- Lowest piece of a diffusion pump's jet stack. It leads vapour up from the boiler, forms the lowest ring jet and carries the tiers above.
- Datum: the boiler floor, on which it stands. It is lowered through a 150 bore.
- The next tier's skirt is a 1.5 thick cone at 30° to the axis. Its lip is 140 across at mid-wall, 168 up. It must be centred, with a 1.5 throat under it.
- A bell 69.5 across passes down through the top.
- A nozzle with a 19.8 spigot points level, 80 up. In the same direction a 3 mm pin stands 6 high, 73 from the axis; it must aim the nozzle within 0.5°.
- Oil 17 deep must flow in, but no vapour out.
- About 220 °C; 400 a year.

One spun shell of 1.5 mm aluminium 3003-H14 does all of this, with the help of a second pin in the boiler floor. It widens steadily from top to foot, so a solid mandrel comes out. It stands 207 high.

The foot is 148.4 across and clears the bore by 0.8 a side. A notch 4 wide and 7 high fits over the pin; its 0.5 of play at radius 73 gives 0.4°. But the foot can also lie 0.8 off centre, so with that notch alone the nozzle could point (0.5 + 0.8) / 73, or 1.0°, astray: twice what is allowed. So the foot has a second notch of the same size, 175° anticlockwise from the first, seen from above. The boiler floor's designer is asked for a second 3 mm pin under it, 6 high and 73 from the axis. A shift moves both notches the same way, but a turn moves them opposite ways, so the two pins hold the turn to (0.5 + 0.5) / 146, or 0.4°, wherever the foot lies. As they are not quite opposite, the shell cannot sit the wrong way round: one notch would lie 13 from its pin. Four 5 mm holes, 4 up, let the oil in and stay covered.

Above the foot the shell narrows to a chimney, 121.5 outside, with a 20 mm hole for the nozzle. Its rounded shoulder lies 1.5 under the next skirt and forms the throat. Above that, a 30° cone lies flat against the skirt, which centres it and sets that gap.

Fourteen 10 mm ports in the neck give 1,100 mm², nearly twice the throat's 573, so the throat controls the flow. The top opening is 80, for the bell.

CAD program (OpenSCAD, mm):

```openscad
// Base tier.

$fn = 144;
eps = 0.01;

BORE = 150;
FLOOR_Z = 54;
FLOOR_T = 10;
OIL_Z = FLOOR_Z + FLOOR_T;
PIPE_Z = 144;
JET_T = 1.5;
JET_BEND = 4;
JET_GAP = 1.5;
JET_ANGLE = 30;
SEAT_W = 4;
LOW_JET_Z = 232;
LOW_JET_LIP = 70;
LOW_JET_CHIMNEY = 60;
LOW_JET_NECK = 50;
LOW_JET_PORTS = 14;
LOW_JET_PORT = 10;
FOOT_R = BORE / 2 - 0.8 - JET_T / 2;
FOOT_H = 30;
FOOT_TOP = 52;
BASE_OPENING = 80;
OIL_HOLE = 5;
OIL_HOLE_H = 4;
OIL_HOLES = 4;
NOTCH_W = 4;
NOTCH_H = 7;
NOTCH_TURNS = [0, 175];  // not quite opposite, so that the shell fits only one way round
EJECTOR_D = 20;
BEND_STEP = 10;  // largest angle of a facet in a bend

// The point at radius r that lies so far under the jet's skirt.
function on_skirt(r, under = 0) =
    [r, LOW_JET_Z + (LOW_JET_LIP - r) / tan(JET_ANGLE) - under / sin(JET_ANGLE)];

function unit(v) = v / norm(v);
function left(v) = [-v[1], v[0]];

// Points of the bend at corner p, between directions u and v, shifted to the left by shift.
function bend(p, u, v, radius, shift) =
    let (turn = atan2(cross(u, v), u * v),
         centre = p + unit(v - u) * radius / cos(turn / 2),
         start = atan2(u[1], u[0]) + 90,
         steps = ceil(abs(turn) / BEND_STEP))
    [for (i = [0 : steps])
        let (a = start + turn * i / steps)
        centre + (shift - sign(turn) * radius) * [cos(a), sin(a)]];

// One face of the wall: the line with rounded corners, shifted to the left by shift.
function wall_line(points, radius, shift) =
    let (n = len(points),
         dirs = [for (i = [0 : n - 2]) unit(points[i + 1] - points[i])])
    concat(
        [points[0] + shift * left(dirs[0])],
        [for (i = [1 : n - 2])
            each bend(points[i], dirs[i - 1], dirs[i], radius, shift)],
        [points[n - 1] + shift * left(dirs[n - 2])]
    );

module wall(points, thickness) {
    one = wall_line(points, JET_BEND, thickness / 2);
    other = wall_line(points, JET_BEND, -thickness / 2);
    polygon(concat(one, [for (i = [len(other) - 1 : -1 : 0]) other[i]]));
}

// Top, seat for the skirt above, ported neck, the shoulder that forms the throat, chimney, and the foot.
top = on_skirt(LOW_JET_NECK - SEAT_W, JET_T);
shoulder = on_skirt(LOW_JET_CHIMNEY - JET_BEND, JET_BEND + JET_T + JET_GAP)[1] + JET_BEND;
BASE_LINE = [
    for (p = [
        [BASE_OPENING / 2, top[1]],
        top,
        on_skirt(LOW_JET_NECK, JET_T),
        [LOW_JET_NECK, shoulder],
        [LOW_JET_CHIMNEY, shoulder],
        [LOW_JET_CHIMNEY, OIL_Z + FOOT_TOP],
        [FOOT_R, OIL_Z + FOOT_H],
        [FOOT_R, OIL_Z]
    ]) p - [0, OIL_Z]
];

// Height of the jet's ports: the middle of the neck's straight part.
port_z = (on_skirt(LOW_JET_NECK, JET_T)[1] + on_skirt(LOW_JET_CHIMNEY)[1]) / 2;

// Drills through a round wall.
module radial_holes(d, radius, z, count = 1, start = 0) {
    for (i = [0 : count - 1])
        rotate([0, 0, start + i * 360 / count])
            translate([radius, 0, z])
                rotate([0, 90, 0])
                    cylinder(d = d, h = radius, center = true);
}

difference() {
    rotate_extrude() wall(BASE_LINE, JET_T);

    radial_holes(LOW_JET_PORT, LOW_JET_NECK, port_z - OIL_Z, LOW_JET_PORTS, 180 / LOW_JET_PORTS);
    radial_holes(EJECTOR_D, LOW_JET_CHIMNEY, PIPE_Z - OIL_Z);
    radial_holes(OIL_HOLE, FOOT_R, OIL_HOLE_H, OIL_HOLES, 45);
    for (turn = NOTCH_TURNS)
        rotate([0, 0, turn])
            translate([FOOT_R - JET_T, -NOTCH_W / 2, -eps])
                cube([2 * JET_T, NOTCH_W, NOTCH_H + eps]);
}
```
